A soft skin is needed for the lower part of a motorised prosthetic thumb, to hide its screws and joint and keep dirt off the lead; 200 a year. Along the thumb from its flexion axis, a nylon shell runs from 8 to 45 mm, and measures about 21.7 × 18.2 mm at its upper end, where it reaches from 3.5 mm on the palm's side of the axis to 18.2 mm on the other. Below the shell lies a gear housing, 9.6 mm wide, with a round head of 11.2 mm radius about the axis; its back, away from the palm, stands 17.8 mm from the axis. A bracket arm, 13 mm high, comes in from the palm's side and swings 60° against the thumb. Across the thumb, it reaches 7.6 mm to one side of the middle and, with a lead cover, 10.6 mm to the other. The skin must go on after assembly, and come off for repair.

The skin has to stretch over a finished thumb and stay on without glue. Silicone does that, and is comfortable to touch. It is moulded by itself, so a torn one can be replaced.

The wall is 1 mm. Inside, it is 0.5 mm tighter than the shell all round from 16 mm upward, above the mouth, and grips by its own stretch: 1 mm on a width of about 20 mm is 5%. At 0.1 mm all round it would not surely grip: 0.2 mm on that width is a stretch of only 1%, and shell and skin can each vary by as much. Of the 1 mm, such scatter leaves at least 0.6 mm, or 3%. Beside the mouth the tightness fades, to 0.1 mm at the shell's lower end. The top is open, and ends level with the top of the shell to within 0.2 mm. The stretch can shorten the skin by about 0.7 mm, so it is drawn up to that level as it goes on; its lower end has just over 0.8 mm of room under the housing's head for this.

Toward the root it widens and becomes lopsided. On the lead's side the inner face lies 11.1 mm from the middle, 0.5 mm clear of the cover there; on the other side 8.9 mm are enough. The side toward the palm is cut away in a large mouth with rounded corners. The bracket's arm swings in it, and the underside of the gear housing's head stands out through it. On each side of the root curve two raised folds, 1.6 mm wide.

CAD program (CadQuery, mm):

```python
"""Thumb sleeve."""

import math
import cadquery as cq

SLEEVE_WALL = 1
SLEEVE_GRIP, GRIP_FROM = 0.4, 14  # it is moulded this much smaller all round than its rows, from this height up; the rows alone are only 0.1 tighter than the shell
SLEEVE_FOLDS, FOLD_W, FOLD_RISE = (((3.5, 8.5), (10.1, 1.2), (14.1, -7.4)), ((6.4, 0.6), (9, -3.4), (10.7, -7.8))), 1.6, 0.5
SLEEVE_ROWS = [(-10.6, -14.5, 13.8, -7.6, 10.2, 3.5, 0), (-9.3, -14.5, 15.8, -8.9, 11.4, 3.5, 0), (-6.5, -14.5, 18, -9.6, 12, 3.5, 0), (-3, -14.5, 19.5, -9.9, 12.1, 3.5, 0),
               (2, -13.5, 20.2, -10, 12.1, 3.5, 0), (8, -9.5, 20.3, -10, 12.1, 3.3, 0), (14, -4.8, 20, -10, 12, 3.1, 0), (20, -4.2, 19.3, -10, 11.4, 2.9, 0),
               (28, -4.2, 19.1, -10, 10.4, 2.7, 0), (37, -4.3, 19.1, -10, 10, 2.6, 0), (45, -4.4, 19.1, -10, 10, 2.6, 0)]
SLEEVE_MOUTH = [(7, -15), (7, -7), (-2, -6.5), (-4, 2), (-1, 10), (-1, 15.5), (-22, 15.5), (-22, -15)]


def section(z, x0, x1, y0, y1, n, mid):
    """A superellipse across Z: x0 to x1 wide at y = mid, y0 to y1 deep, of fullness n."""
    x, half, steps, edges = (x0 + x1) / 2, (x1 - x0) / 2, 12, []
    for high in (y1 - mid, y0 - mid):
        turns = [k * math.pi / 400 for k in range(401)]
        rise = [abs(math.sin(t)) ** (2 / n) if 0 < k < 400 else 0 for k, t in enumerate(turns)]
        fine = [cq.Vector(x + half * math.copysign(abs(math.cos(t)) ** (2 / n), math.cos(t)), mid + high * r, z) for t, r in zip(turns, rise)]
        run = [0]
        for a, b in zip(fine, fine[1:]):
            run.append(run[-1] + (b - a).Length)
        points = [fine[0]]
        for k in range(1, steps):
            s = run[-1] * k / steps
            i = sum(r <= s for r in run) - 1
            points.append(fine[i] + (fine[i + 1] - fine[i]) * ((s - run[i]) / (run[i + 1] - run[i])))
        points.append(fine[-1])
        ways = [cq.Vector(0, way * high, 0).normalized() * (run[-1] / steps) for way in (1, -1)]
        edges.append(cq.Edge.makeSpline(points, tangents=ways, parameters=list(range(steps + 1)), scale=False))
    return cq.Wire.assembleEdges(edges)


def even(rows, count):
    """Rows at even steps, on curves that pass through the given ones and never overshoot them."""
    steps = [math.hypot(b[0] - a[0], max(abs(v - u) for u, v in zip(a[1:5], b[1:5]))) for a, b in zip(rows, rows[1:])]
    rates = [[(v - u) / h for u, v in zip(a, b)] for a, b, h in zip(rows, rows[1:], steps)]
    slopes = [rates[0], *([2 * p * q / (p + q) if p * q > 0 else 0 for p, q in zip(a, b)] for a, b in zip(rates, rates[1:])), rates[-1]]
    out = []
    for i in range(count):
        s, k = i * sum(steps) / (count - 1), 0
        while k < len(steps) - 1 and s > steps[k]:
            s, k = s - steps[k], k + 1
        t, h = s / steps[k], steps[k]
        out.append([(1 + 2 * t) * (1 - t) ** 2 * a + t * (1 - t) ** 2 * h * p + t * t * (3 - 2 * t) * b + t * t * (t - 1) * h * q
                    for a, b, p, q in zip(rows[k], rows[k + 1], slopes[k], slopes[k + 1])])
    return out


def body(rows, wall=0, past=(1, 1), count=20):
    """A smooth solid along z through the rows. With wall: the room inside it, or a larger body if wall is negative; it runs past each open end by `past`, and a negative past leaves a floor there."""
    if wall:
        near = [(rows[max(k - 1, 0)], rows[min(k + 1, len(rows) - 1)]) for k in range(len(rows))]
        rows = [(r[0], *(r[i] + wall * math.hypot(1, (b[i] - a[i]) / (b[0] - a[0])) * (1 if i % 2 else -1) for i in range(1, 5)), *r[5:]) for r, (a, b) in zip(rows, near)]
        rows[0] = (rows[0][0] - past[0], *rows[0][1:])
        rows[-1] = (rows[-1][0] + past[1], *rows[-1][1:])
    return cq.Workplane(obj=cq.Solid.makeLoft([section(*r) for r in even(rows, count)]))


def sleeve_shape(wall=0):
    """As moulded: the shell stretches it by 5% above the mouth."""
    grips = [SLEEVE_GRIP if r[0] >= GRIP_FROM else 0 for r in SLEEVE_ROWS]
    rows = [(r[0], r[1] + g, r[2] - g, r[3] + g, r[4] - g, *r[5:]) for r, g in zip(SLEEVE_ROWS, grips)]
    return body(rows, wall, past=(-wall, 1), count=26)


def sleeve_mouth():
    return cq.Workplane("XZ", origin=(0, 14, 0)).polyline(SLEEVE_MOUTH).close().extrude(28).edges("|Y").fillet(2)


def sleeve_outside():
    """With two folds on each side of the thumb's root."""
    outside, raised = sleeve_shape(), sleeve_shape(-FOLD_RISE)
    for start, middle, end in SLEEVE_FOLDS:
        fold = (
            cq.Workplane("XZ", origin=(0, 14, 0))
            .moveTo(*start)
            .threePointArc(middle, end)
            .offset2D(FOLD_W / 2)
            .extrude(28)
        )
        outside = outside.union(fold.intersect(raised))
    return outside


result = sleeve_outside().cut(sleeve_shape(SLEEVE_WALL)).cut(sleeve_mouth())
```
